The camera head of an inspection robot tilts on a piece that we call the neck. It stands on a metal bracket whose top is 22 x 54 mm, with rounded ends, with four M3 screws coming up on a 14 mm circle.

Datum: the centre of that top, X forward, Y left. The tilt axis runs along Y at X -27, Z 17. On the left the tilt servo turns with the head, so the neck must hold its horn still: an arm 9 mm wide and 2.5 mm thick, between Y 21.5 and 24, with an M3 thread 15 mm from the axis. The screw that holds the horn on the servo has its head on the axis, 5.7 mm across and reaching in to Y 19.85. On the right the head's cheek, from Y -22.6 outward, turns on a brass bush fixed by an M3 screw.

The head's floor passes 10.5 mm from the axis. At its lowest, fins under it come down to Z 9.2 over the bracket's front edge. The servo can give 2 N m. A 5 mm bundle of leads must be tied on the right, near the axis. Damp air, 100 a year.

The tilt axis lies behind the bracket, so the neck is a foot 8 mm thick with a leaning arm that ends in a knuckle. Its slots and crossing bores suit sintered PA12.

The knuckle has a 9.5 mm radius and clears the head's floor by 1 mm. The foot's top stays 1.2 mm below the fins at their lowest.

The servo's arm lies in a slot 9.2 mm wide, so the slot's walls take the torque: 2 N m at 15 mm is 133 N. The slot is open toward its upper end, and the finished head slides in along it. One screw then holds the arm. Its head can't be reached past the servo, so a 6.2 mm bore through the neck lets the key in from the right.

Brass inserts take the bracket's four screws and the bush's. On the right a lug carries a bar on two posts, to which the leads are tied before they loop round the axis.

The part in FreeCAD (millimetres):

```python
"""Neck. The origin lies 42.5 mm below the brief's datum, so the bracket's top is at Z 42.5 and the tilt axis at Z 59.5."""

import FreeCAD as App
import Part
from FreeCAD import Vector
from math import cos, radians, sin

Y = Vector(0, 1, 0)
Z = Vector(0, 0, 1)
SIDES = (1, -1)  # left, right
M3_CLEAR = 3.4
INSERT_D = 4
HORN_TOP = 5.5
HORN_PCD = 14
ARM_HOLE = 15
HORN_HOLES = [(HORN_PCD / 2 * cos(radians(a)), HORN_PCD / 2 * sin(radians(a))) for a in range(0, 360, 90)]
FORK_W = 22
FORK_TOP = 42.5
NECK_HALF, NECK_TOP, NECK_BLEND, KNUCKLE_R, KNUCKLE_Y = 25, 50.5, 1, 9.5, 22
TILT_AT, ARM_ANGLE = (-27, 59.5), 42
HEAD_HALF = 26.5
TILT_SERVO_Y = HEAD_HALF + 0.5
ANCHOR_D = 3.2
ANCHOR_L = 8
ANCHOR_POST = 2
ANCHOR_RISE = 3.1
NECK_ANCHOR = Vector(-22.5, -KNUCKLE_Y - ANCHOR_RISE, 39)


def block(x, y, z):
    """A box between two values on each axis."""
    return Part.makeBox(x[1] - x[0], y[1] - y[0], z[1] - z[0], Vector(x[0], y[0], z[0]))


def bore(at, along, d, depth):
    return Part.makeCylinder(d / 2, depth, at, along)


def anchor(at):
    """A tie point; its posts run along Y to the face that carries it."""
    parts = [Part.makeCylinder(ANCHOR_D / 2, ANCHOR_L, at - Z * (ANCHOR_L / 2), Z)]
    for end in SIDES:
        mid = at.z + end * (ANCHOR_L - ANCHOR_POST) / 2
        parts.append(block((at.x - ANCHOR_D / 2, at.x + ANCHOR_D / 2), (at.y, at.y + ANCHOR_RISE), (mid - ANCHOR_POST / 2, mid + ANCHOR_POST / 2)))
    return parts


def slot(start, end, width, depth):
    """A round-ended slot between two centres, carried along Y."""
    way = (end - start).normalize() * (width / 2)
    side = way.cross(Y)
    wire = Part.Wire([
        Part.LineSegment(start + side, end + side).toShape(),
        Part.Arc(end + side, end + way, end - side).toShape(),
        Part.LineSegment(end - side, start - side).toShape(),
        Part.Arc(start - side, start - way, start + side).toShape(),
    ])
    return Part.Face(wire).extrude(Y * depth)


SCREW_WAY = 6.5
ARM_WAY = Vector(cos(radians(ARM_ANGLE)), 0, -sin(radians(ARM_ANGLE)))
ARM_FACE = TILT_SERVO_Y - HORN_TOP
ARM_SCREW_AT = Vector(TILT_AT[0], ARM_FACE - 5, TILT_AT[1]) + ARM_WAY * ARM_HOLE

r, (x, z) = FORK_W / 2, TILT_AT
rim = lambda angle: Vector(x + KNUCKLE_R * cos(radians(angle)), -KNUCKLE_Y, z + KNUCKLE_R * sin(radians(angle)))

neck = block((-r, r), (-NECK_HALF, NECK_HALF), (FORK_TOP, NECK_TOP))
top_edges = [e for e in neck.Edges if e.CenterOfMass.z > NECK_TOP - 0.01 and e.CenterOfMass.x > -r + 0.01]
neck = neck.makeFillet(NECK_BLEND, top_edges)

arc = Part.Arc(rim(35), rim(135), rim(235)).toShape()
sides = Part.makePolygon([
    rim(235),
    Vector(-r - 5, -KNUCKLE_Y, FORK_TOP),
    Vector(-r + 1.5, -KNUCKLE_Y, FORK_TOP),
    Vector(-r + 1.5, -KNUCKLE_Y, NECK_TOP),
    rim(35),
])
arm = Part.Face(Part.Wire([arc] + sides.Edges)).extrude(Y * (KNUCKLE_Y + NECK_HALF))
end_lines = [e for e in arm.Edges if e.CenterOfMass.y < -KNUCKLE_Y + 0.01 and isinstance(e.Curve, Part.Line)]
arm = arm.makeChamfer(NECK_BLEND, [max(end_lines, key=lambda e: e.CenterOfMass.z)])

at = NECK_ANCHOR
lug = block((at.x - ANCHOR_D / 2, at.x + ANCHOR_D / 2), (-KNUCKLE_Y, 8 - KNUCKLE_Y), (at.z - ANCHOR_L / 2, NECK_TOP))  # lug behind the harness
for part in [arm, lug] + anchor(NECK_ANCHOR):
    neck = neck.fuse(part)
neck = neck.removeSplitter()

cuts = []
for a, b in HORN_HOLES:
    cuts.append(bore(Vector(a, b, FORK_TOP), Z, INSERT_D, 6))
    cuts.append(bore(Vector(a, b, FORK_TOP), Z, 2.4, NECK_TOP - FORK_TOP))
cuts.append(bore(Vector(x, -KNUCKLE_Y, z), Y, INSERT_D, 7.5))
for y, width, reach in ((ARM_FACE, 9.2, ARM_HOLE), (ARM_FACE - 2.2, SCREW_WAY, 0)):  # ways for the arm horn and its screw
    axis = Vector(x, y, z)
    cuts.append(slot(axis - ARM_WAY * 12, axis + ARM_WAY * reach, width, 8))
cuts.append(bore(ARM_SCREW_AT, Y, M3_CLEAR, 5))
cuts.append(bore(ARM_SCREW_AT, -Y, 6.2, 45))
for tool in cuts:
    neck = neck.cut(tool)

result = neck.removeSplitter()
Part.show(result)
```
